- Moving seat for two nested compression springs in a robot's balancer; it hands their force to a pull rod.
- Datum: the springs' end faces, with distances positive into the springs.
- Springs: outer 200 mm outside, 17 mm wire; inner 154 mm outside, 13.5 mm wire. Together up to 12.5 kN, of which the outer gives 7.6.
- Rod: 48 mm seat from +11 to a 60 mm shoulder at +34; M45 lock nut, 65 × 10 mm, with its face at +8; rod tip at −5.
- The housing's bore is 207 mm and its end wall stands at −15 when the springs are longest. The rod has its own bushes.
- Two screws through that wall push on this part during fitting, on a 156 mm circle.
- Make 60 a year.

Only 15 mm lie between springs and end wall, so nothing may stand out behind the flange. The flange is 12 mm thick, which leaves 3 mm, and an 84 mm cup sinks the nut and the rod's tip into the piston.

The flange is 202 mm across: it covers the outer spring and stays 2.5 mm clear of the bore all round, since the rod's bushes do the guiding. A 125 mm step centres the inner spring, whose inside is 127 mm. A 96 mm nose carries the 48 mm bore on to the rod's shoulder. The bore is 26 mm long, and the rod sits in 23 mm of it, since the relief behind its thread takes the first 3.

The outer spring bends the flange about the step. With the inner one's share that is about 27 MPa, low enough for a load that changes every cycle. C45 turned from a sawn slice is the plain way to a round, stepped piece like this. The jack screws meet flat metal outside the cup.

CAD program (FreeCAD, mm):

```python
"""Spring piston. The springs' end faces, the brief's datum, lie at z = -842; z rises into the springs."""

import FreeCAD as App
import Part
from FreeCAD import Vector

PISTON_BACK = 842
PISTON_THICK = 12
PISTON_NUT, PISTON_NOSE = 8 - PISTON_BACK, 34 - PISTON_BACK  # the nut lies in a cup inside the inner spring
SPRING_STEP = (125, 12)
GUIDE_NOSE = 100

start = -PISTON_BACK - PISTON_THICK
seat = -PISTON_BACK
step = SPRING_STEP[1] - PISTON_BACK
flange_r, step_r, nose_r = 202 / 2, SPRING_STEP[0] / 2, (GUIDE_NOSE - 4) / 2
cup_r, bore_r = 84 / 2, 48 / 2
edge = 0.8  # a lead-in on every edge that stands out

# The (radius, z) up the outside
outside = [
    (flange_r - edge, start),
    (flange_r, start + edge),
    (flange_r, seat - edge),
    (flange_r - edge, seat),
    (step_r, seat),
    (step_r, step - edge),
    (step_r - edge, step),
    (nose_r, step),
    (nose_r, PISTON_NOSE - edge),
    (nose_r - edge, PISTON_NOSE),
]

# The (radius, z) down the bore
inside = [
    (bore_r + edge, PISTON_NOSE),
    (bore_r, PISTON_NOSE - edge),
    (bore_r, PISTON_NUT + edge),
    (bore_r + edge, PISTON_NUT),
    (cup_r, PISTON_NUT),
    (cup_r, start + edge),
    (cup_r + edge, start),
]

points = [Vector(r, 0, z) for r, z in outside + inside]
profile = Part.Face(Part.makePolygon(points + points[:1]))
result = profile.revolve(Vector(0, 0, 0), Vector(0, 0, 1), 360)
Part.show(result)
```
